The right rear corner of a rover's cover, three a year, joins its neighbours with M3 bolts 11 mm inside the outer face, along x = 100 and y = 125 (x from the centreline, y rearward, z from the floor, mm). Outside it follows x, z = 250, 269; 282, 354; 225, 498 at the side and y, z = 332, 269; 369, 354; 369, 412; 302, 498 at the rear. It is lowered over an inner frame and must find its own place there: M5 threads face outward at x = 216, y = 244, z = 281 and 481, and a 20 mm rail with its top at z = 491 ends at y = 254 and bears about 10 N of the cover's weight. Inside its lower edge it meets a deck seal at z = 271, 8 mm wide, which runs along x = 222 to 230 and y = 289 to 297, and it must drain, in rain and wheel spray. The side's vents, slots of 15 x 2 mm, run on across the joint at y = 125: three reach this corner, with their middles at y, z = 120, 293.5; 128, 288; 136, 282.5.

A double-sloped corner with bosses inside it would need a mould with slides. At three a year I sinter it in PA12 with a 3 mm wall and 3 mm bolted ribs along both joints.

Two bosses, 17 mm wide, reach in to the frame's threads. They stop 0.5 mm short of it, so the cover drops on freely and the screws draw it in. Below each boss a ramp opens by 5 mm over 6 mm of height and guides the corner home. A saddle under the roof rests on the rail's top and hooks over its end, which sets height and length. The M5 holes are 6.6 mm wide, because the length of a printed cover scatters.

The heads sink into 11 mm bores on a 6.5 mm floor. Along the bottom a gutter lies on the seal. The lower boss dams it, so there is a 5 mm drain on either side of the boss and two more along the rear.

The part in CadQuery (millimetres):

```python
"""Shell rear right."""

import math
import cadquery as cq

WALL = 3
SKIRT_Z, CREASE_Z, KINK_Z, ROOF_Z = 269, 354, 412, 498
SKIRT_X, CREASE_X, ROOF_X = 250, 282, 225
SKIRT_FRONT, CREASE_FRONT, ROOF_FRONT = -286, -316, -276
SKIRT_REAR, CREASE_REAR, ROOF_REAR = 332, 369, 302
CREASE_R, ROOF_R, CORNER_R, SKIRT_R = 20, 9, 7, 1
SEAM_X = 100
SEAM_REAR = 125  # a second seam in each side, so that a section fits the printer
RIB_T, RIB_DEEP, RIB_HOLE, RIB_BOLTS = 3, 17, 11, (310, 430)  # ribs inside the seams, bolted over a bead of sealant
LEDGE_Z, LEDGE_T, LEDGE_LIP, LEDGE_REAR = 271, 2, 8, 288  # a gutter that lies on the deck's foam seal all round
LAND_W, LAND_T = 10, 3  # its floor is thicker over the seal
DRAIN_D, DRAIN_X, DRAIN_Y, TROUGH_Y = 5, 240, (228, 260), 325  # drains on both sides of the boss, and along the rear trough
BOSS_GAP, LEAD_IN, RAMP_H, SADDLE = 0.5, 5, 6, (16, 9, 14)  # ramps centre the shell on the frame, and four saddles seat it on the top rails
PORT_X, LOOM_X = 212, 119
VENT_ROWS, VENT_COLUMNS, VENT_L, VENT_H = 10, 14, 15, 2
VENT_Y, VENT_Z, VENT_PITCH, VENT_STEP, VENT_SHIFT = -222, 332, 22, 5.5, 8
BOSS_W, BOSS_FLOOR, BOSS_BORE, LOW_BOSS_Z = 17, 6.5, 11, 281
RAIL = 20
RAIL_X = 206
POST_Y, TOP_RAIL_Z = (-190, 244), 481  # the inner frame that the shell's side screws go into
SEAT_X = RAIL_X + RAIL / 2 + BOSS_GAP
LEDGE_X = SEAT_X + LEAD_IN
CLEAR = {3: 3.4, 6: 6.6}


def facet(a, b, z):
    """Where the slope from a to b, each (across, height), lies at height z, and its outward normal."""
    run, rise = b[0] - a[0], b[1] - a[1]
    out = math.copysign(1, a[0]) / math.hypot(run, rise)
    return a[0] + run * (z - a[1]) / rise, (rise * out, -run * out)


SIDE_LOW, SIDE_HIGH = ((SKIRT_X, SKIRT_Z), (CREASE_X, CREASE_Z)), ((CREASE_X, CREASE_Z), (ROOF_X, ROOF_Z))
FRONT_LOW = ((SKIRT_FRONT, SKIRT_Z), (CREASE_FRONT, CREASE_Z))
REAR_LOW, REAR_HIGH = ((SKIRT_REAR, SKIRT_Z), (CREASE_REAR, CREASE_Z)), ((CREASE_REAR, KINK_Z), (ROOF_REAR, ROOF_Z))


def on_side(slope, y, z):
    x, (nx, nz) = facet(*slope, z)
    return cq.Plane(origin=(x, y, z), xDir=(0, 1, 0), normal=(nx, 0, nz))


def hull(inset):
    """The shell's outer body, or the room that lies inset inside it and is open below."""
    low = SKIRT_Z - 30
    reach = CREASE_REAR + 10
    across = [(facet(*SIDE_LOW, low)[0], low), (CREASE_X, CREASE_Z), (ROOF_X, ROOF_Z)]
    across += [(-x, z) for x, z in across[::-1]]
    along = [(facet(*REAR_LOW, low)[0], low), (CREASE_REAR, CREASE_Z), (CREASE_REAR, KINK_Z), (ROOF_REAR, ROOF_Z), (ROOF_FRONT, ROOF_Z), (CREASE_FRONT, CREASE_Z), (facet(*FRONT_LOW, low)[0], low)]

    def prism(plane, origin, outline, creases):
        section = cq.Workplane(plane, origin=origin).polyline(outline).close()
        if inset:
            section = section.offset2D(-inset, "intersection")
        solid = section.extrude(2 * reach)
        if inset <= WALL:
            solid = solid.edges(creases).filter(lambda e: SKIRT_Z < e.Center().z < KINK_Z + 1).fillet(CREASE_R - inset)
        return solid

    body = prism("XZ", (0, reach, 0), across, "|Y").intersect(prism("YZ", (-reach, 0, 0), along, "|X"))
    if inset <= WALL:
        body = body.edges("not(|X or |Y)").fillet(CORNER_R + WALL - inset)
        body = body.faces(">Z").edges().fillet(ROOF_R - inset)
    body = body.intersect(
        cq.Workplane(origin=(0, 0, SKIRT_Z - bool(inset))).box(2 * reach, 2 * reach, ROOF_Z, centered=(True, True, False))
    )
    if not inset:
        body = body.faces("<Z").edges().fillet(SKIRT_R)
    return body


def from_seams(x, y, z, height, inset=0):
    """A block from the two seams, or inset from them, out to x and y."""
    return cq.Workplane(origin=(SEAM_X + inset, SEAM_REAR + inset, z)).box(
        x - SEAM_X - inset, y - SEAM_REAR - inset, height, centered=False
    )


def rib_bolt(slope, z):
    """A bolt's place in a rib, as (across, height)."""
    across, (n, nz) = facet(*slope, z)
    return across - n * RIB_HOLE, z - nz * RIB_HOLE


x1, y1 = CREASE_X + 10, CREASE_REAR + 10
outer = hull(0).intersect(from_seams(x1, y1, 0, ROOF_Z + 1))

# the gutter
ledge = (
    outer.intersect(from_seams(x1, y1, LEDGE_Z, LEDGE_T))
    .union(from_seams(LEDGE_X + LAND_W, LEDGE_REAR + LAND_W, LEDGE_Z, LAND_T))
    .union(from_seams(LEDGE_X + LEDGE_T, LEDGE_REAR + LEDGE_T, LEDGE_Z, LEDGE_LIP))
    .cut(from_seams(LEDGE_X, LEDGE_REAR, LEDGE_Z, LEDGE_LIP))
)
drains = [(DRAIN_X, y) for y in DRAIN_Y] + [(x, TROUGH_Y) for x in (LOOM_X, PORT_X)]
ledge = ledge.cut(cq.Workplane(origin=(0, 0, LEDGE_Z)).pushPoints(drains).circle(DRAIN_D / 2).extrude(LEDGE_T))

# the skin between the seams, with a rib along each seam
section = (
    outer.cut(hull(WALL).intersect(from_seams(x1, y1, 0, ROOF_Z, RIB_T)))
    .cut(hull(RIB_DEEP))
    .union(ledge)
)

# each bolt through two ribs
roof = ROOF_Z - RIB_HOLE
bolt_l = 2 * RIB_T + 1
rear_bolts = [rib_bolt(slope, z) for slope, z in zip((REAR_LOW, REAR_HIGH), RIB_BOLTS)] + [(160, roof), (230, roof)]
side_bolts = [rib_bolt(slope, z) for slope, z in zip((SIDE_LOW, SIDE_HIGH), RIB_BOLTS)] + [(150, roof)]
section = section.cut(
    cq.Workplane("YZ", origin=(SEAM_X - bolt_l / 2, 0, 0)).pushPoints(rear_bolts).circle(CLEAR[3] / 2).extrude(bolt_l)
).cut(
    cq.Workplane("XZ", origin=(0, SEAM_REAR + bolt_l / 2, 0)).pushPoints(side_bolts).circle(CLEAR[3] / 2).extrude(bolt_l)
)

# the ribs clear the top rail
section = section.cut(
    cq.Workplane(origin=(RAIL_X, 0, ROOF_Z - WALL - 1 - (RAIL + 8)))
    .box(RAIL + 2, POST_Y[1] - POST_Y[0], RAIL + 8, centered=(True, True, False))
)

seat, ceiling, rail_top = SEAT_X, ROOF_Z - WALL / 2, TOP_RAIL_Z + RAIL / 2
y = POST_Y[1]
head, top = LOW_BOSS_Z + BOSS_W / 2, TOP_RAIL_Z - RAIL / 2


def inner(slope, z):
    return facet(*slope, z)[0] - WALL / 2, z


def ramp(z):
    return [(seat, z + RAMP_H), (LEDGE_X, z)]


# bosses
low_boss = ramp(LEDGE_Z) + [inner(SIDE_LOW, LEDGE_Z), inner(SIDE_LOW, head), (seat, head)]
top_boss = ramp(top) + [inner(SIDE_HIGH, top), inner(SIDE_HIGH, ROOF_Z - ROOF_R), (seat + 3.5, ceiling), (seat, ceiling)]
for outline in (low_boss, top_boss):
    section = section.union(cq.Workplane("XZ", origin=(0, y + BOSS_W / 2, 0)).polyline(outline).close().extrude(BOSS_W))

# the lower one's gusset
section = section.union(
    cq.Workplane("XZ", origin=(0, y + RIB_T / 2, 0))
    .polyline([(seat, head), inner(SIDE_LOW, head), inner(SIDE_LOW, CREASE_Z - 6)])
    .close()
    .extrude(RIB_T)
)

wide, thick, deep = SADDLE
stop, tip = RAIL / 2 + BOSS_GAP, rail_top - deep
saddle = [(-RAIL / 2, ceiling), (-RAIL / 2, rail_top), (stop, rail_top), (stop, tip + RAMP_H + 2), (stop + LEAD_IN, tip), (stop + thick, tip), (stop + thick, ceiling)]
section = section.union(
    cq.Workplane("YZ", origin=(RAIL_X - wide / 2, y, 0)).polyline(saddle).close().extrude(wide)
)

screws = cq.Workplane("YZ", origin=(seat + BOSS_FLOOR, y, 0)).pushPoints([(0, LOW_BOSS_Z), (0, TOP_RAIL_Z)])
section = section.cut(screws.circle(BOSS_BORE / 2).extrude(CREASE_X - seat))
screws = cq.Workplane("YZ", origin=(seat, y, 0)).pushPoints([(0, LOW_BOSS_Z), (0, TOP_RAIL_Z)])
section = section.cut(screws.circle(CLEAR[6] / 2).extrude(BOSS_FLOOR))  # wide for M5, as the shell's length scatters

vents = [(VENT_Y + row * VENT_SHIFT + k * VENT_PITCH, VENT_Z - row * VENT_STEP) for row in range(VENT_ROWS) for k in range(VENT_COLUMNS)]
for vent_y, vent_z in vents:
    if vent_y > SEAM_REAR - VENT_L / 2 + 1:
        section = section.cut(cq.Workplane(on_side(SIDE_LOW, vent_y, vent_z)).box(VENT_L, VENT_H, 2 * WALL + 0.4))

result = section
```
